Behind a stepper motor we need a body that carries its angled connector and encloses the leads, 20,000 a year.

Datum: front face on the motor's axis, z rearward, y towards the connector.

- Motor: 57.2 mm square with fluted corners. Four centring arcs, 47.6 mm across, stand 2 mm into this piece; an O-ring of 48 mm bore seals the joint. M3 × 35 screws pass forward at (14.8, 24.5), (24.5, −14.8), (−14.8, −24.5), (−24.5, 14.8) and reach 5.8 mm into the motor.
- Cover: at z = 32, with an O-ring of 46 mm bore. Its four centring arcs, 45.7 mm across, stand 2 mm into this piece. Its M3 screws, at the same places mirrored in x, reach 5.6 mm in.
- Connector: foot 25.5 mm square on the plane y = 28.6, centred at z = 15.5; four M2.5 screws on a 19.8 mm square; O-ring 18 × 1.5 in this piece.
- Inside: a plug 9.65 mm wide, from y = −22.4 to −16.7, up to z = 13.6.
- An M3 earth terminal must be reachable with the cover off.

Outside: water jets. All joints carry earth.

A tube with three sealed, conducting joints is wanted, so I die-cast it in A380 and machine only the joints, the screw holes and the earth seat. One side core forms the 15 mm lead hole under the connector.

The bore runs from 48 mm in front to 46.1 mm at the rear, as draft for its core. It still clears the plug's corners by about 0.7 mm. The outside narrows to the rear by 0.9°. A connector needs a level seat, so a pad is added and milled flat at y = 28.6. The pad has the groove for the connector's O-ring, and two ribs in the bore thicken the wall behind the screw threads.

The long screws' heads sit in notches 2.8 mm deep, so the cover can lie flat over them. A lug grows from the bore for the earth terminal. Its bare seat lies 4.5 mm below the rear face, open to a screwdriver and deep enough for washer, terminal and screw head.

The model, in build123d:

```python
"""Rear housing."""

import math
from build123d import *

FRAME = 57.2
MOUNT_SQUARE = 47.2
FLUTE_R = 4.6
LOBE_R = 3.5
LOBE_X, LOBE_Y = 14.8, 24.5
TIE_SPOTS = [(-LOBE_X, LOBE_Y), (-LOBE_Y, -LOBE_X), (LOBE_X, -LOBE_Y), (LOBE_Y, LOBE_X)]  # the cover's screws
HOUSING_SPOTS = [(-x, y) for x, y in TIE_SPOTS]  # the long screws into the motor
NOTCH_R = 3.2
FRONT_L = 9
STACK_L = 57
REAR_L = 13
BODY_L = 116
COVER_T = 5
SEAM = 0.4  # chamfers that mark the joints of the housing
REAR_Z = FRONT_L + STACK_L
HOUSING_Z = REAR_Z + REAR_L
COVER_Z = BODY_L - COVER_T
HOUSING_L = COVER_Z - HOUSING_Z
SEAL_GROOVE_W, SEAL_GROOVE_DEPTH = 2, 1.15  # 23% squeeze, 77% fill
SEAL_STRETCH = 0.3  # on the bore, so that a ring stays in a groove that faces down
CONNECTOR_SEAL = 18
STOCK = 0.4
DRAFT = 2
STEEP_DRAFT = 5  # on shallow pockets and pins
CAST_R = 1
M3, M3_PITCH, M3_CLEAR = 3, 0.5, 3.4
M25 = 2.5
M25_PITCH = 0.45
DRILL_POINT = 140
HOUSING_DRAFT = 0.9
HOUSING_BORE, BORE_DRAFT = 48, 1.7
HOUSING_NOTCH = 2.8
PAD_W = 26.4
LEAD_HOLE = 15
RIB_Y, RIB_R = 24.4, 2.7  # under the connector's screws
LUG_X, LUG_W, LUG_Z = 17.8, 7, 19.8  # earth lug
LUG_SEAT_D, LUG_SINK = 10, 4.5  # its bare seat faces the cover
COVER_THREAD = 6.5
ELBOW_Z = BODY_L - 21.5
ELBOW_HOLES = 19.8
FOOT_THREAD = 5.1


def slope(angle):
    return math.tan(math.radians(angle))


def half_section(points):
    """A section to revolve about z, from (r, z) or (r, z, corner radius)."""
    with BuildSketch(Plane.XZ) as section:
        Polygon(*[p[:2] for p in points], align=None)
        for r, z, radius in (p for p in points if len(p) == 3):
            fillet(section.vertices().sort_by_distance((r, z, 0))[0], radius)
    return section.sketch


def drafted(sketch, start, end, angle):
    """A prism from z = start to z = end that narrows by the draft angle."""
    with BuildPart() as prism:
        extrude(Pos(0, 0, start) * sketch, amount=end - start, dir=(0, 0, 1))
        sides = [face for face in prism.faces() if abs(face.normal_at().Z) < 0.5]
        draft(sides, Plane((0, 0, start), z_dir=(0, 0, end - start)), angle)
    return prism.part


def pin(d, start, end, angle=STEEP_DRAFT):
    """A round core pin or boss, d across at z = start."""
    with BuildPart() as cone:
        revolve(half_section([(0, start), (d / 2, start), (d / 2 - abs(end - start) * slope(angle), end), (0, end)]), Axis.Z)
    return cone.part


def drill_depth(thread, pitch):
    return thread + 1.5 * pitch + 0.15


def tapped_hole(d, pitch, thread):
    """A blind tapped hole with a sunk mouth, from z = 0 downward."""
    core, depth = (d - pitch) / 2, drill_depth(thread, pitch)
    with BuildPart() as hole:
        revolve(half_section([(0, 0), (d / 2 + 0.1, 0), (d / 2, -0.1), (d / 2, -thread), (core, -thread), (core, -depth),
                              (0, -depth - core / slope(DRILL_POINT / 2))]), Axis.Z)
    return hole.part


def rounded_square(width, radius):
    with BuildSketch() as square:
        RectangleRounded(width, width, radius)
    return square.sketch


def body_outline(width):
    """The body's section: a square, fluted at the corners for the heads of the mounting screws."""
    inset = (FRAME - width) / 2
    flute = FRAME - MOUNT_SQUARE + 2 * (FLUTE_R + inset)
    with BuildSketch() as outline:
        Rectangle(width, width)
        with GridLocations(FRAME, FRAME, 2, 2):
            RectangleRounded(flute, flute, FLUTE_R + inset, mode=Mode.SUBTRACT)
        fillet([v for v in outline.vertices() if max(abs(v.X), abs(v.Y)) > width / 2 - 0.01], LOBE_R - inset)
    return outline.sketch


def screw_notches(spots, top, depth):
    """Room for a screw's head in each lobe, open to both of its sides."""
    size = 4 * NOTCH_R
    notch = drafted(rounded_square(size, NOTCH_R + depth * slope(STEEP_DRAFT)), top, top - depth, STEEP_DRAFT)
    shift = size / 2 - NOTCH_R - depth * slope(STEEP_DRAFT)
    return [Pos(x + math.copysign(shift, x), y + math.copysign(shift, y)) * notch for x, y in spots]


def seal_groove(bore):
    """The groove of an O-ring, from z = 0 downward."""
    inner = bore + SEAL_STRETCH
    return Pos(0, 0, -SEAL_GROOVE_DEPTH) * ring(inner + 2 * SEAL_GROOVE_W, inner, SEAL_GROOVE_DEPTH)


def ring(d, bore, thickness):
    with BuildPart() as plain:
        with BuildSketch():
            Circle(d / 2)
            Circle(bore / 2, mode=Mode.SUBTRACT)
        extrude(amount=thickness)
    return plain.part


PAD_Z = ELBOW_Z - HOUSING_Z
FOOT_SPOTS = [(x * ELBOW_HOLES / 2, PAD_Z + z * ELBOW_HOLES / 2) for x, z in ((-1, -1), (1, -1), (1, 1), (-1, 1))]


def lead_hole_core(length):
    """The side core of the hole under the connector, which reaches this far above the pad."""
    return Pos(0, FRAME / 2, PAD_Z) * Rot(-90, 0, 0) * pin(LEAD_HOLE + 2 * length * slope(1.5 * DRAFT), length, -9, 1.5 * DRAFT)


def rear_housing_casting():
    top = HOUSING_L + STOCK
    with BuildPart() as casting:
        add(drafted(body_outline(FRAME), -STOCK, top, HOUSING_DRAFT))
        chamfer(casting.faces().sort_by(Axis.Z)[-1].edges(), SEAM + STOCK)
        with BuildSketch(mode=Mode.PRIVATE) as pad:
            with Locations((0, FRAME / 2 - 0.5)):
                Rectangle(PAD_W + 0.6, 2.6)
        add(drafted(pad.sketch, -STOCK, PAD_Z + PAD_W / 2, HOUSING_DRAFT))
        # The bore with two ribs and the earth lug
        with BuildSketch(mode=Mode.PRIVATE) as bore:
            Circle(HOUSING_BORE / 2)
            with Locations((-ELBOW_HOLES / 2, RIB_Y), (ELBOW_HOLES / 2, RIB_Y)):
                Circle(RIB_R, mode=Mode.SUBTRACT)
            fillet([v for v in bore.vertices() if v.Y > 1], 2 * CAST_R)
        add(drafted(bore.sketch, -STOCK, top, BORE_DRAFT), mode=Mode.SUBTRACT)
        with BuildSketch(mode=Mode.PRIVATE) as lug:
            with Locations((LUG_X, 0)):
                Circle(LUG_W / 2 + 0.3)
                Rectangle(HOUSING_BORE / 2 + 1 - LUG_X, LUG_W + 0.6, align=(Align.MIN, Align.CENTER))
        add(drafted(lug.sketch, top, LUG_Z, DRAFT))
        fillet([edge for edge in casting.edges(Select.NEW) if edge.center().Z < HOUSING_L and abs(edge.center().Y) < LUG_W], CAST_R / 2)
        add(screw_notches(HOUSING_SPOTS, top, HOUSING_NOTCH + STOCK), mode=Mode.SUBTRACT)
        add(lead_hole_core(2), mode=Mode.SUBTRACT)
    return casting.part


with BuildPart() as housing:
    add(rear_housing_casting())
    split(bisect_by=Plane.XY, keep=Keep.TOP)
    split(bisect_by=Plane.XY.offset(HOUSING_L), keep=Keep.BOTTOM)
    split(bisect_by=Plane.ZX.offset(FRAME / 2), keep=Keep.BOTTOM)
    with Locations(*HOUSING_SPOTS):
        Hole(M3_CLEAR / 2)
    with Locations((LUG_X, 0, HOUSING_L)):
        CounterBoreHole(M3 / 2, LUG_SEAT_D / 2, LUG_SINK)
    with Locations(*[(x, y, HOUSING_L) for x, y in TIE_SPOTS]):
        add(tapped_hole(M3, M3_PITCH, COVER_THREAD), mode=Mode.SUBTRACT)
    with Locations(*[(x, FRAME / 2, z) for x, z in FOOT_SPOTS]):
        add(tapped_hole(M25, M25_PITCH, FOOT_THREAD), rotation=(-90, 0, 0), mode=Mode.SUBTRACT)
    with Locations((0, FRAME / 2, PAD_Z)):
        add(seal_groove(CONNECTOR_SEAL), rotation=(-90, 0, 0), mode=Mode.SUBTRACT)

result = housing.part
```
